This block hangs under the front right edge of a clear acrylic disc, 400 mm across and 10 mm thick, and holds one end of a guide rod for a scanning carriage. Taking the centre of the disc's underside as datum, the 10 mm rod runs front to back, 88 mm to the right and 18 mm down, and ends 139 mm in front. Its end can be tapped. The carriage's travel ends on a rubber ring, 18 mm across, which needs a face to lean on 130 mm in front; the drive can press there with 45 N. The rod itself loads the block with up to 60 N downward.

The block also carries the home switch, 17 mm square, with two 3.2 mm holes 93.5 and 101.5 mm to the right and 155 mm in front. The switch must see a steel target whose top passes 17 mm below the disc. Two a year, indoors, with some gel about.

The loads are small: 60 N on a rod seat 10 mm wide and 9 mm deep is 0.7 MPa. Acetal carries that, shrugs off gel and needs no finish, so the block is milled from acetal plate, with the rod's seat bored in a third set-up. The countersink, cut from the front, takes a fourth, and the rim's two spare holes, each at its own angle, take two more.

A 12 mm pad follows the disc's rim, 3 mm inside it, and is deep enough for M4 threads and dowels. Two dowels, 38 mm apart, fix the rod's direction without any adjusting. A boss 18 mm wide, as wide as the rubber ring, reaches 26 mm down round the rod. The seat stops 7 mm short of the boss's front, and a countersunk M4 screw pulls the rod's end against that web.

The switch hangs from two M3 threads under the pad. That puts its centre 20.5 mm below the disc, 3.5 mm below the target's top. The rim also has two spare blind holes.

The part in FreeCAD (millimetres):

```python
"""Right front block."""

import math

import FreeCAD as App
import Part
from FreeCAD import Vector

UP = Vector(0, 0, 1)
BACK = Vector(0, 1, 0)
FRONT = Vector(0, -1, 0)
CLEARANCE = {2: 2.4, 2.5: 2.9, 3: 3.4, 4: 4.5, 5: 5.5, 6: 6.6}
SUNK_HEAD = 2.24  # ISO 10642, in diameters
DRILL_POINT = 0.3  # height of a 118 degree point, in diameters
lead_in = 0.3
dowel_d, dowel_grip = 3, 6  # ISO 2338: pressed into the block, a slip fit in the disc
dowel_press = dowel_d - 0.02
switch_w = 17
switch_holes = (16, 24)
disc_z = 480
pad_r, pad_t, pad_x, boss_h = 197, 12, 62, 14
rod_d = 10
rod_x = 88
rod_z = 462
rod_front = -139
boss_w, front_boss_y = 18, (-146, -130)
front_bolts = [(70, -156), (116, -153)]
front_dowels = [(72, -175), (107, -160)]
rim_hole_d, rim_hole_depth, rim_hole_angles = 3.5, 3.5, (27, 39)  # spare holes in the rim, in degrees from the front
home_x, home_y = 77.5, front_boss_y[0] - switch_w / 2 - 0.5


def level(points, z):
    return [Vector(x, y, z) for x, y in points]


def block(x, y, z):
    """A box between two values on each axis."""
    return Part.makeBox(x[1] - x[0], y[1] - y[0], z[1] - z[0], Vector(x[0], y[0], z[0]))


def sink_profile(points, way, profile):
    """The tools for a round hole at each point; the profile gives (radius, depth) from the mouth down."""
    tools = []
    for point in points:
        for (r1, depth1), (r2, depth2) in zip(profile, profile[1:]):
            start = point - way * depth1
            if r1 == r2:
                tools.append(Part.makeCylinder(r1, depth2 - depth1, start, way * -1))
            else:
                tools.append(Part.makeCone(r1, r2, depth2 - depth1, start, way * -1))
    return tools


def drill(points, way, d, depth):
    return sink_profile(points, way, [(d / 2, 0), (d / 2, depth)])


def bore(points, way, d, depth):
    """A fitting hole with a lead-in."""
    return sink_profile(points, way, [(d / 2 + lead_in, 0), (d / 2, lead_in), (d / 2, depth)])


def socket(points, way, d, depth):
    """A blind hole that ends in the drill's point."""
    return sink_profile(points, way, [(d / 2, 0), (d / 2, depth), (0, depth + DRILL_POINT * d)])


def tap_through(points, way, m, depth):
    return drill(points, way, m, depth)


def dowel_seat(points, way):
    return socket(points, way, dowel_press, dowel_grip + 1.5)


def countersink(points, way, m, depth):
    r, head = CLEARANCE[m] / 2, SUNK_HEAD * m / 2
    return sink_profile(points, way, [(head, 0), (r, head - r), (r, depth)])


rim_holes = [Vector(math.sin(math.radians(a)), -math.cos(math.radians(a)), 0) for a in rim_hole_angles]

front, back = front_boss_y
boss_x = (rod_x - boss_w / 2, rod_x + boss_w / 2)

# The pad, with its upright edges rounded
part = Part.makeCylinder(pad_r, pad_t, Vector(0, 0, -pad_t))
part = part.common(block((pad_x, pad_x + pad_r), (front - pad_r, front), (-pad_t, 0)))
part = part.makeFillet(2, [e for e in part.Edges if abs(e.CenterOfMass.z + pad_t / 2) < 0.01])

# The boss, with fillets where it leaves the pad
part = part.fuse(block(boss_x, front_boss_y, (-pad_t, 0))).removeSplitter()
corners = [
    e
    for e in part.Edges
    if abs(e.CenterOfMass.z + pad_t / 2) < 0.01
    and abs(e.CenterOfMass.y - front) < 0.01
    and abs(e.CenterOfMass.x - rod_x) < boss_w
]
part = part.makeFillet(5.5, corners)
part = part.fuse(block(boss_x, front_boss_y, (-pad_t - boss_h, -pad_t))).removeSplitter()

part = part.cut(bore([Vector(rod_x, back, rod_z - disc_z)], BACK, rod_d, back - rod_front))
part = part.cut(countersink([Vector(rod_x, front, rod_z - disc_z)], FRONT, 4, back - front))
part = part.cut(tap_through(level(front_bolts, 0), UP, 4, pad_t))
part = part.cut(tap_through([Vector(home_x + x, home_y, 0) for x in switch_holes], UP, 3, pad_t))
part = part.cut(dowel_seat(level(front_dowels, 0), UP))
for way in rim_holes:
    # starts 1 mm outside the rim
    part = part.cut(socket([way * (pad_r + 1) - Vector(0, 0, pad_t / 2)], way, rim_hole_d, rim_hole_depth + 1))

result = part.removeSplitter()
Part.show(result)
```
